The front of the mower rests on two free-swivelling wheels. This part joins wheel and swivel, 40,000 a year. Datum: swivel axis, ground z 0.

The wheel is 80 mm in diameter and 22 mm wide. Its axle, a 5.95 mm pin, lies 25 mm behind the swivel axis at z 40. Bearings and spacers fill 25.4 mm along it. The swivel stem is steel, 7.95 mm, knurled from 1 to 11 mm above its 12 mm head; the head's upper face is at z 82. The lower swivel bush has a 15 mm flange face at z 110, which takes the weight. A brittle ring magnet, 30 × 15 × 3, must lie concentric at z 107 to 110 for the lift sensor.

Keep within the wheel's own swing, R65. The chassis floor lies over part of that swing at z 96; from there up to the bush only R18 is free. The worst knock puts 130 N up through the wheel. Grass packs round everything. It turns endlessly.

130 N acting 25 mm behind the swivel axis gives 3.3 N·m in the stem's seat. I make that seat 28 mm long, from z 82 to 110. The peak pressure is then 6 × 3,250 / (7.9 × 28²) = 3 MPa, which suits a press fit in PA6-GF30.

The neck reaches the bush flange, so the weight goes through it and not through the magnet. It is 14.7 mm across at the top: the brittle ring slips over with room for glue. Four ribs carry it at z 107.

The fork has two cheeks, about 3.2 mm thick at the axle. They leave roughly 0.1 mm beside each spacer. The crown's underside is 8 mm above the wheel; at the stem's head about 4 mm remain for clippings to pass.

It is moulded, parted at the crown's top, with cheeks tapered by half a degree. Side pins form the axle holes. The stem's seat is drilled afterwards, because a tilted stem would make the wheel pull to one side.

The part in CadQuery (millimetres):

```python
"""Caster fork."""

from math import radians, tan
import cadquery as cq

TRAIL = 25
CASTER_D = 80
STEM_Z = 82
CROWN_TOP = 91
FORK_HALF = 16.5
BRACKET_Z, LIFT_MAGNET_BORE, LIFT_MAGNET_Z = (111, 151), 15, 107  # on the ground the magnet stands level with its sensor
NECK_D = LIFT_MAGNET_BORE - 0.3  # the brittle ring slips over the fork's neck, with room for epoxy
NECK_TOP = BRACKET_Z[0] - 1
PIN_D = 5.95
STEM_SEAT = 7.9


def drafted(at, width, length, z0, z1, draft):
    """A block about the point at, width by length at z0; it narrows by the draft angle toward z1."""
    plane = cq.Workplane("XY", origin=(*at, z0)).workplane(invert=z1 < z0)
    return plane.rect(width, length).extrude(abs(z1 - z0), taper=draft)


axle, under, eye = CASTER_D / 2, CROWN_TOP - 3, 9

fork = (
    cq.Workplane("YZ")
    .moveTo(TRAIL + eye, axle)
    .lineTo(TRAIL + eye + 1, CROWN_TOP)
    .lineTo(-16, CROWN_TOP)
    .lineTo(-15.8, under - 6)
    .lineTo(TRAIL - 0.8 * eye, axle - 0.6 * eye)
    .threePointArc((TRAIL, axle - eye), (TRAIL + eye, axle))
    .close()
    .extrude(20, both=True)
    .intersect(drafted((0, 10), 2 * FORK_HALF, 80, CROWN_TOP, CROWN_TOP - 70, 0.5))
    .cut(drafted((0, 17), 2 * FORK_HALF - 7, 60, 20, under, 0.5))
)

neck = (
    cq.Workplane("XZ")
    .moveTo(0, STEM_Z)
    .lineTo(NECK_D / 2 - (under - STEM_Z) * tan(radians(1)), STEM_Z)
    .lineTo(NECK_D / 2, under)
    .lineTo(NECK_D / 2 + (NECK_TOP - CROWN_TOP) * tan(radians(0.7)), CROWN_TOP)
    .lineTo(NECK_D / 2, NECK_TOP)
    .lineTo(0, NECK_TOP)
    .close()
    .revolve(360, (0, 0), (0, 1))
)

fork = fork.union(neck).union(drafted((0, 0), 28, 2.4, under, STEM_Z + 1, 0.6))
for width, length in ((28, 2.4), (2.4, 28)):
    fork = fork.union(drafted((0, 0), width, length, CROWN_TOP, LIFT_MAGNET_Z, 0.6))  # the magnet lies on these ribs

stem_seat = cq.Workplane("XY", origin=(0, 0, STEM_Z)).circle(STEM_SEAT / 2).extrude(NECK_TOP - STEM_Z)
pin = cq.Workplane("YZ").center(TRAIL, axle).circle(PIN_D / 2 + 0.05).extrude(20, both=True)

result = fork.cut(stem_seat).cut(pin)
```
